Front half of the android's left thigh armour. Datum: leg axis, 8 above the ankle; x outward, y back, z up the leg, mm.

- Inside: steel tube, 28.575 across, on the axis.
- Behind: the back half, meeting at y 0. Its 2.9 tapping screws come forward at x ±19.3, z 470 and 650.
- Below: the shin, up to z 397.75.
- Above: the pelvis, with clearance, takes all above a surface swept along (0.23, 0.96, −0.14) through (−104,−11,758), (−51,−17,804), (−8,−24,829), (67,−40,841).
- Styled ellipses, z: x; y. 400: −52/34; −46/48. 480: −62/41; −62/54. 580: −66/57; −80/67. 700: −74/72; −91/85. 780: −74/67; −95/83. 870: −68/44; −84/68.
- Plates on top: 2.2 screws at z/bearing 412/42, 412/−46, 450/72, 560/92, 620/−70, 640/70, 690/−50, 745/50, 794/47; 2.5 pegs at 452/−14, 484/−15.
- Outer side: round window, 58, at y −10, z 800.

People will lean on it. 40 a year.

A shell over 400 mm long with nine screw points inside would need an expensive mould, and 40 a year won't repay it. I sinter it in PA12, where bosses and ribs cost nothing, and paint it white.

The wall is 2.5 mm. Two ribs, at z 470 and 650, reach in to the tube and end in half-round seats. The seats are bored 0.06 mm under the tube, and the halves stop 0.5 mm apart, so the four screws squeeze the tube instead of closing on each other. Nothing has to be drilled or welded on the leg. With the ribs 180 mm apart, a person leaning on the thigh can't rock it.

The screws enter 9.2 mm pillars on the ribs with 2.3 mm pilot holes. Each plate's screw has a 6 mm boss behind the wall, because 2.5 mm alone holds too little thread.

The top follows the pelvis limit, so it is lower on the inner side. The lower edge stops 0.5 mm above the shin.

The part in build123d (millimetres):

```python
"""Left thigh front."""

import itertools
import math
import multiprocessing
import os
from bisect import bisect
from collections import namedtuple
from functools import cache
from build123d import *

LEFT, RIGHT = 1, -1  # her own left is +x
SIDES = {LEFT: "Left", RIGHT: "Right"}
X, Y, Z = Vector(1, 0, 0), Vector(0, 1, 0), Vector(0, 0, 1)
ANKLE = {LEFT: (195, 43, 142), RIGHT: (-200, 43, 142)}
LEG_SLANT = {LEFT: (4.6, -14.5), RIGHT: (1.5, 1)}  # forward, toward +x: her weight is on the right leg
WAIST_AT = (-89, -24)
PELVIS_YAW, PELVIS_DROP = -15, 7
UPPER_ARM = 245
Size = namedtuple("Size", "d length output circle count thread pilot bore rated peak grams")
A60 = Size(60, 50, 46, 32, 4, 4, 20, 10, 11, 34, 450)
A52 = Size(52, 50, 42, 32, 4, 4, 20, 10, 7, 14, 330)
PLATE = 6.35
TUBE_D = 28.575
Angle = namedtuple("Angle", "width a size_a b size_b dowels_a dowels_b tapped", defaults=((180,), (180,), False))  # each leg's axis from the heel, its flange, and its dowels (180 is toward the heel)
SPOOL_DOWEL = 25  # between a tapped hole and a key's way
SPAN = A60.length / 2 + PLATE
REACH = A60.d / 2 + 4 + PLATE
ARM_LINK = Angle(44, REACH, A52, SPAN, A52, dowels_b=(270, 180 + SPOOL_DOWEL))
SPOOL_FLANGE = 7
ARM_TUBE_D = 22
ROLL_Z = -REACH - A52.length
WALL = 2.5
SEAM = 0.5
BOND = 0.15
LEG = ((10, -22, 26, -22, 24, 2.2, 0), (100, -22, 29, -23, 31, 2.1, 0), (180, -28, 44, -26, 54, 2, 0.04), (260, -37, 52, -31, 71, 2, 0.06), (330, -42, 42, -37, 63, 2, 0.04),
       (400, -52, 34, -46, 48, 2.1, 0), (480, -62, 41, -62, 54, 2, 0), (580, -66, 57, -80, 67, 2, 0), (700, -74, 72, -91, 85, 2, 0), (780, -74, 67, -95, 83, 2, 0), (870, -68, 44, -84, 68, 2, 0))
ARM = ((-262, -37, 37, -33, 34, 2.6, 0), (-205, -40, 40, -37, 38, 2.7, 0), (-150, -37, 37, -37, 38, 2.2, 0), (-90, -37, 37, -39, 40, 2.2, 0), (-35, -39, 39, -42, 42, 3, 0), (10, -41, 41, -42, 42, 3.2, 0))


@cache
def stations(rows):
    """How far along the outline each row lies, and the slopes of a curve through the rows that never overshoots them."""
    steps = [math.hypot(b[0] - a[0], max(abs(v - u) for u, v in zip(a[1:5], b[1:5]))) for a, b in zip(rows, rows[1:])]
    rates = [[(v - u) / h for u, v in zip(a, b)] for a, b, h in zip(rows, rows[1:], steps)]
    slopes = [rates[0], *([2 * p * q / (p + q) if p * q > 0 else 0 for p, q in zip(a, b)] for a, b in zip(rates, rates[1:])), rates[-1]]
    return [0, *itertools.accumulate(steps)], slopes


def row_at(rows, share):
    run, slopes = stations(rows)
    k = min(max(bisect(run, share * run[-1]) - 1, 0), len(rows) - 2)
    h = run[k + 1] - run[k]
    t = (share * run[-1] - run[k]) / h
    return [(1 + 2 * t) * (1 - t) ** 2 * a + t * (1 - t) ** 2 * h * p + t * t * (3 - 2 * t) * b + t * t * (t - 1) * h * q for a, b, p, q in zip(rows[k], rows[k + 1], slopes[k], slopes[k + 1])]


class Form(namedtuple("Form", "rows swellings around along crowd side strands bend", defaults=((), 16, 16, 0, LEFT, 0, None))):
    """A sculpted surface, lofted through `along` sections of `around` points, which `crowd` draws toward the front; `bend` gives a section's place by its height."""

    def point(self, share, bearing):
        """The bearing is 0 in front, 90 on the outer side and 180 behind."""
        z, x0, x1, y0, y1, full, egg = row_at(self.rows, share)
        u, v = math.sin(math.radians(bearing)), -math.cos(math.radians(bearing))
        r = (abs(u) ** full + abs(v) ** full) ** (-1 / full)
        x, y = (x0 + x1) / 2 + (x1 - x0) / 2 * r * u * (1 + egg * r * v), (y0 + y1) / 2 + (y1 - y0) / 2 * r * v
        for sx, sz, wide, below, above, high in self.swellings if v < 0 else ():
            across = (math.exp(-((x - sx) / wide) ** 2) + math.exp(-((x + sx) / wide) ** 2)) / (1 + math.exp(-(2 * sx / wide) ** 2))
            y -= high * across * math.exp(-((z - sz) / (below if z < sz else above)) ** 2) * math.tanh(9 * v * v)
        return Vector(self.side * x, y, z)

    def normal(self, share, bearing):
        round_it, up_it = self.point(share, bearing + 1) - self.point(share, bearing - 1), self.point(share + 0.01, bearing) - self.point(share - 0.01, bearing)
        return round_it.cross(up_it).normalized() * self.side

    @cache
    def solid(self, grow=0):
        """The body inside the surface, grown or shrunk by a wall."""
        sections = []
        turns = [2 * math.pi * k / self.around - math.pi for k in range(self.around)]
        bearings = [math.degrees(t - self.crowd * math.sin(t)) for t in turns[1:] + turns[:1]]
        for i in range(self.along):
            share = i / (self.along - 1)
            locks = [self.strands * (1 - share ** 4) * (k % 2) * (1 + 0.4 * math.sin(2.4 * k)) for k in range(self.around)]
            points = [self.point(share, b) + self.normal(share, b) * (grow - lock) for b, lock in zip(bearings, locks)]
            if i in (0, self.along - 1):
                level = sum(p.Z for p in points) / self.around
                points = [Vector(p.X, p.Y, level) for p in points]
            if self.bend:
                at = self.bend(row_at(self.rows, share)[0])
                points = [(at * Pos(p)).position for p in points]
            sections.append(Wire([Edge.make_spline(points, periodic=True, parameters=list(range(self.around + 1)))]))
        return Solid.make_loft(sections)

    def spot(self, z, bearing, grow=0):
        """A place on the surface, with its z pointing out."""
        low, high = 0, 1
        for _ in range(20):
            share = (low + high) / 2
            low, high = (share, high) if row_at(self.rows, share)[0] < z else (low, share)
        out = self.normal(share, bearing)
        return Plane(self.point(share, bearing) + out * grow, z_dir=out).location


leg_form = {side: Form(LEG, along=22, side=side) for side in SIDES}
arm_form = Form(ARM)
CUT, KEEP, FAR = Mode.SUBTRACT, Mode.INTERSECT, 200


def facing(origin, out):
    return Plane(origin, z_dir=out).location


def rod(start, end, d):
    way = Vector(end) - Vector(start)
    return Solid.make_cylinder(d / 2, way.length, Plane(start, z_dir=way))


def peg(d, z0, z1, x=0, y=0):
    return rod((x, y, z0), (x, y, z1), d)


def block(xs, ys, zs):
    return Solid.make_box(*(abs(b - a) for a, b in (xs, ys, zs)), Plane((min(xs), min(ys), min(zs))))


def front(outline, y0=-FAR, y1=0):
    """A prism along y through an outline of (x, z)."""
    return Solid.extrude(Face(Wire.make_polygon([(x, y0, z) for x, z in outline])), Y * (y1 - y0))


def profile(outline, x0=-FAR, x1=FAR):
    """A prism along x through an outline of (y, z)."""
    return Solid.extrude(Face(Wire.make_polygon([(x0, y, z) for y, z in outline])), X * (x1 - x0))


def both(half, middle=0, lift=0):
    """A symmetric outline from its left half."""
    return [(middle + x, z + lift) for x, z in half] + [(middle - x, z + lift) for x, z in reversed(half)]


def handed(outline, side):
    return [(side * x, z) for x, z in outline]


def sided(left, side):
    return left if side == LEFT else left.mirror(Plane.YZ)


def paired(make_left):
    """For a piece that is modelled for the left side: its function takes the side first, and gives the mirror image for the right."""
    left = cache(make_left)
    return lambda side, *more: sided(left(*more), side)


def stroke(line, width=1.6):
    return line + [(x, z + width) for x, z in reversed(line)]


def turned(outline):
    """A body of revolution about z from an outline of (radius, z)."""
    return Solid.revolve(Face(Wire.make_polygon([(r, 0, z) for r, z in outline])), 360, Axis.Z)


LEG_TURN = {side: Rot(*LEG_SLANT[side], 0) for side in SIDES}
SHELL_PILOT, SHELL_SCREW = 2.3, (3.2, 6.2, 3)  # tapping screw 2.9: pilot; clearance, counterbore, floor under the head
SMALL_PILOT = 1.7
PEG_D, STOUT_PEGS, KEY_LIP, LINE_W, LINE_DEEP = 2.5, {"rib trim": 5, "biceps plate": 5, "breast slash": 4.5}, 2.5, 1, 0.6
PEG_PLAY, WIDE_PLAY = 0.3, {"breast slash": 0.4, "belt plate": 0.4, "thigh rail": 0.4, "collar back": 0.5}


def twin(z, bearing):
    return (z, bearing), (z, -bearing)


PEGS = {"heel": (Y, twin(80, 171), 0), "heel cup": (Y, twin(116, 159), 0), "instep guard": (Y, twin(102, 19), 0), "toe bar": (Y, ((50, 0), (72, 0)), 0), "ankle cap": (X, ((138, 68), (138, 88)), 0),
        "thigh wedge": (Y, ((452, -14), (484, -15)), 0), "thigh rail": (X, ((448, 108), (533, 117)), 2), "thigh latch": (X, ((690, 56), (706, 56)), 2.5), "tendon strip": (Y, ((90, 176), (128, 176)), 0),
        "belly shield": (Y, twin(975, 11), 0), "cod plate": (Y, ((876, 0), (900, 0)), 0), "belt latch": (Y, ((963, 30), (977, 35)), 0), "belt plate": (Y, twin(1018, 17), 2), "belt inlay": (Y, twin(1028, 8), 6),
        "belly inlay 0": (Y, twin(1074, 9), 5), "belly inlay 2": (Y, twin(1162, 10), 5),
        "flank clip 0": (X, ((1031, 67), (1040, 69)), 0), "flank clip 1": (X, ((1076, 68), (1084, 70)), 0), "flank clip 2": (X, ((1116, 69), (1124, 70)), 0),
        "collar back": (Y, twin(232, 152), 0), "breast stud": (Y, ((114, 20.5), (115, 32)), 0), "breast slash": (X, ((197, 55.5), (187, 61), (176, 66), (165, 70.5)), 0),
        "rib trim": (X, ((111, 69), (127, 66)), 0), "badge": (Y, twin(187, 6), 3),
        "shoulder plate": (Y, ((-10, 6), (-27, 6)), 0), "biceps plate": (Y, ((-190, 0), (-160, 0)), 0), "elbow pad": (Y, twin(-208, 166), 0), "forearm pad": (Y, twin(-54, 163), 0)}


def cut(*cutters):
    """Takes bodies, and lists of them, out of the piece in one go."""
    tools = [tool for cutter in cutters for tool in (cutter if isinstance(cutter, list) else [cutter])]
    if tools:
        add(tools, mode=CUT)


def clamshell(form, zs, way, grip, ribs, spots=(), cuts=(), lead=None, key=None, cowl=None, rib=WALL):
    """The front (-1) or back (1) half of a limb's shell. Its ribs close on a tube, and two screws at each rib draw the halves shut; a key is a thick rib round a link."""
    clear, bore, _ = SHELL_SCREW
    seats = clamp_screws(grip, ribs)
    spots = [spot for spot in spots if form.spot(*spot).position.Y * way > 0]
    with BuildPart() as room:
        add(form.solid(-WALL))
        cut([block((-FAR, FAR), (-FAR, FAR), levels) for levels in [(z - rib / 2, z + rib / 2) for z in ribs] + ([key] if key else [])])
        cut([at * peg(bore + 3, -16, FAR if way > 0 else 0) for at in seats], bosses(form, spots))
    with BuildPart() as half:
        add(form.solid())
        if cowl:
            add(cowl)
        add(block((-FAR, FAR), (way * SEAM / 2, way * FAR), zs), mode=KEEP)
        add(room.part, mode=CUT)
        hole = turned([(0, -5), (clear / 2, -5), (clear / 2, 0), (bore / 2, 0), (bore / 2, FAR), (0, FAR)]) if way > 0 else peg(SHELL_PILOT, -14, 0)
        notches = [block((-lead / 2, lead / 2), (0, grip / 2 + lead), (z - 2, z + 2)) for z in ribs] if lead and way > 0 else []
        cut([peg(grip - 0.06, z - 6, z + 6) for z in ribs], [at * hole for at in seats], notches, pilot_holes(form, spots), *cuts)
    return half.part


def clamp_screws(grip, ribs):
    return [facing((side * (grip / 2 + 5), SHELL_SCREW[2] + SEAM / 2, z), Y) for z in ribs for side in SIDES]


def bosses(form, spots):
    return [form.spot(*spot) * peg(6, -7, 1) for spot in spots]


def pilot_holes(form, spots):
    return [form.spot(*spot) * peg(SMALL_PILOT, -9, 1) for spot in spots]


def pegs(form, trim, side=LEFT, play=0):
    """The pegs of a glued plate or, with play, their holes."""
    way, spots, base = PEGS[trim]
    r, long = STOUT_PEGS.get(trim, PEG_D) / 2 + play, 7 if play else 1.5 if base else 2.5
    seats = [Plane(form.spot(z, side * bearing, base)) for z, bearing in spots]
    return [facing(seat.origin, way * way.dot(seat.z_dir)) * turned([(0, -long), (r - 0.4, -long), (r, 0.4 - long), (r, 5), (0, 5)]) for seat in seats]


def peg_holes(form, *trims, side=LEFT):
    return [hole for trim in trims for hole in pegs(form, trim, side, WIDE_PLAY.get(trim, PEG_PLAY))]


def recess(form, window, floor=-0.9):
    """The cutter for a panel line or a sunk field."""
    return window.cut(form.solid(floor))


def ribbon(line):
    points = [Vector(point) for point in line]
    across = [Z.cross(b - a).normalized() * LINE_W / 2 for a, b in zip(points[:1] + points, points[1:] + points[-1:])]
    return [((p + n * way).X, (p + n * way).Y) for way in SIDES for p, n in list(zip(points, across))[::way]]


def panel_lines(form, lines, rise=0, side=None):
    """The cutter of fine grooves, drawn as seen from the front or from a side."""
    return recess(form, Compound([profile(ribbon(line), 0, side * FAR) if side else front(ribbon(line)) for line in lines]), rise - LINE_DEEP)


def dimples(form, spots, d=3.5, rise=0):
    return [form.spot(*spot, rise) * peg(d, -1.2, 2) for spot in spots]


SHOE_TOP = 164
LEG_LIFT = {LEFT: 8, RIGHT: 0}
KNEE_Z, SHIN_RIBS, THIGH_RIBS = 398, (235, 355), (470, 650)
LEAD_WAY = 10
HIP_WINDOW = (-10, 800, 58, 90)  # y, z, window, ring
THIGH_LINE = [(-44, 650), (-16, 606), (34, 606), (56, 640)]
THIGH_LINES, THIGH_DOTS = ([(-18, 603), (-56, 566)], [(34, 612), (36, 700), (32, 760)]), ((634, -36), (624, 55), (583, 58), (452, -46), (450, 38))
THIGH_JOG = [(-2, 560), (-10, 548), (-12, 506), (-2, 492)]
SHIN_LINES = (both([(22, 200), (11, 194)], 7), [(-4, 192), (-4, 140), (-5, 104)], [(18, 192), (16, 140), (13, 104)], both([(9, 46), (9, 90), (4, 96)], 4),
              [(-15, 184), (-10, 174)], [(30, 184), (25, 174)], [(-13, 120), (-9, 112)], [(22, 120), (18, 112)])
SHIN_DOTS = twin(250, 42)
LEG_SPOTS = {"hip plate": ((794, 47), (745, 50), (640, 70), (700, 125)), "thigh stripe": ((560, 92), (450, 72)), "thigh liner": ((690, -50), (620, -70)), "knee guard": ((412, 42), (412, -46)),
             "shin plate": ((275, 3),), "outer calf plate": ((300, 100), (190, 100)), "inner calf plate": ((300, -100), (190, -100)),
             "outer knee cap": ((410, 135), (388, 135)), "inner knee cap": ((410, -135), (388, -135))}  # screws: z, bearing
PELVIS_TILT = Pos(-14, 0, 960) * Rot(0, PELVIS_DROP, 0) * Pos(0, 0, -960)
GROIN = [(16, 860), (50, 922), (82, 960), (150, 998)]


def leg_place(side):
    return Pos(ANKLE[side]) * LEG_TURN[side] * Pos(0, 0, LEG_LIFT[side])


def groin_room(side):
    """The room that the pelvis takes from the top of a thigh."""
    edge = [(x + 3, z - 4) for x, z in [(16, 836), *GROIN]]
    return leg_place(side).inverse() * Pos(*WAIST_AT) * Rot(0, 0, PELVIS_YAW) * PELVIS_TILT * front(both([*edge, (FAR, 1000), (FAR, 1100)]), -FAR, FAR)


def hip_window(d):
    return rod((10, *HIP_WINDOW[:2]), (FAR, *HIP_WINDOW[:2]), d)


def leg_spots(low, high):
    return [spot for spots in LEG_SPOTS.values() for spot in spots if low < spot[0] < high]


def trimmed(piece, room):
    """The legs stand differently, so that each gives way to shoe and pelvis along a line of its own."""
    with BuildPart() as rest:
        add(piece)
        cut(room)
    return rest.part


@paired
def shin(way):
    form, notch = leg_form[LEFT], front(both([(12, 0), (8, 66 if way > 0 else 36)]), -FAR, FAR)
    marks = [peg_holes(form, "tendon strip")] if way > 0 else [panel_lines(form, SHIN_LINES), dimples(form, SHIN_DOTS, 3)]
    return clamshell(form, (12, KNEE_Z - SEAM / 2), way, TUBE_D, SHIN_RIBS, leg_spots(0, KNEE_Z), [notch, *marks], LEAD_WAY)


def make_shin(side, way):
    return trimmed(shin(side, way), leg_place(side).inverse() * peg(FAR, 0, SHOE_TOP + 3, *ANKLE[side][:2]))


@paired
def thigh(way):
    form, cuts = leg_form[LEFT], [hip_window(HIP_WINDOW[2])]
    if way < 0:
        cuts += [recess(form, front(stroke(THIGH_LINE, 2)), -WALL - 0.5), panel_lines(form, THIGH_LINES), panel_lines(form, [THIGH_JOG], side=RIGHT), dimples(form, THIGH_DOTS, 3), peg_holes(form, "thigh wedge")]
    return clamshell(form, (KNEE_Z + SEAM / 2, 866), way, TUBE_D, THIGH_RIBS, leg_spots(KNEE_Z, 866), cuts, LEAD_WAY)


def make_thigh(side, way):
    return trimmed(thigh(side, way), groin_room(side))


ARM_RIBS = (-115, -180)
ARM_RIB_T, ARM_LEAD_WAY = 6, (16, 31)  # the window behind the seat passes the loom's plugs
ARM_COWL, ARM_VENT = [(35.5, -94), (39, -94), (47.5, -134), (35.5, -146)], [(-3, -103), (-15, -103), (-15, -108), (-20, -108), (-20, -120), (-12, -120), (-12, -125), (-3, -125)]
HOSE_D = 6
HOSE_MOUTH = Vector(41.5, 0, -140)
HOSE_WAY = Vector(0.6, 0, -0.8)


def make_arm_shell(side, way):
    """Both halves close on the tube with whole seats. The key lies on the tube's flange and along the edges of the elbow's link: it can't turn or slide down."""
    link, half, flange = REACH - UPPER_ARM + BOND, ARM_LINK.width / 2 + BOND, A52.output + 2 * BOND
    key = (link - KEY_LIP, link + SPOOL_FLANGE + KEY_LIP)
    cuts = [profile([(y, z - UPPER_ARM) for y, z in ((-FAR, 38), (-20, 38), (-8, 31), (14, 31), (30, 20), (FAR, 20), (FAR, -40), (-FAR, -40))]),
            sided(rod(HOSE_MOUTH - HOSE_WAY * 24, HOSE_MOUTH + HOSE_WAY * 6, HOSE_D + 2), side),
            block((-side * SPAN, side * (SPAN + BOND)), (-half, half), (key[0] - 1, link)) + peg(flange, key[0], link + SPOOL_FLANGE) + peg(flange - 4, *key)]
    if way < 0:
        cuts += [recess(arm_form, block((edge * 24, edge * 25.2), (-FAR, 0), (-196, -100))) for edge in SIDES]
        cuts += [recess(arm_form, profile(ARM_VENT, 0, -side * FAR), -WALL - 0.5), dimples(arm_form, ((-102, side * 24), (-131, -side * 80), *twin(-200, 24)), 4), peg_holes(arm_form, "biceps plate")]
    else:
        cuts += [peg_holes(arm_form, "elbow pad"), block((-LEAD_WAY, LEAD_WAY), ARM_LEAD_WAY, (key[0] - 1, ARM_RIBS[0] + ARM_RIB_T))]
    return clamshell(arm_form, (-UPPER_ARM, ROLL_Z - 1), way, ARM_TUBE_D, ARM_RIBS, cuts=cuts, key=key, cowl=front(handed(ARM_COWL, side), -8, 8), rib=ARM_RIB_T)


def ahead(make, *choices):
    """Starts on a sculpted piece, in each of its hands and halves, on a spare core. The function that it gives back waits for them."""
    if not hasattr(os, "fork"):
        return make
    fetch, send = multiprocessing.Pipe(False)

    def work():
        os.nice(10)
        send.send({case: make(*case) for case in itertools.product(*choices)})

    multiprocessing.get_context("fork").Process(target=work, daemon=True).start()
    send.close()
    pieces = cache(fetch.recv)
    return lambda *case: pieces()[case]


make_shin, make_thigh, make_arm_shell = (ahead(make, SIDES, SIDES) for make in (make_shin, make_thigh, make_arm_shell))

result = make_thigh(LEFT, -1)
```
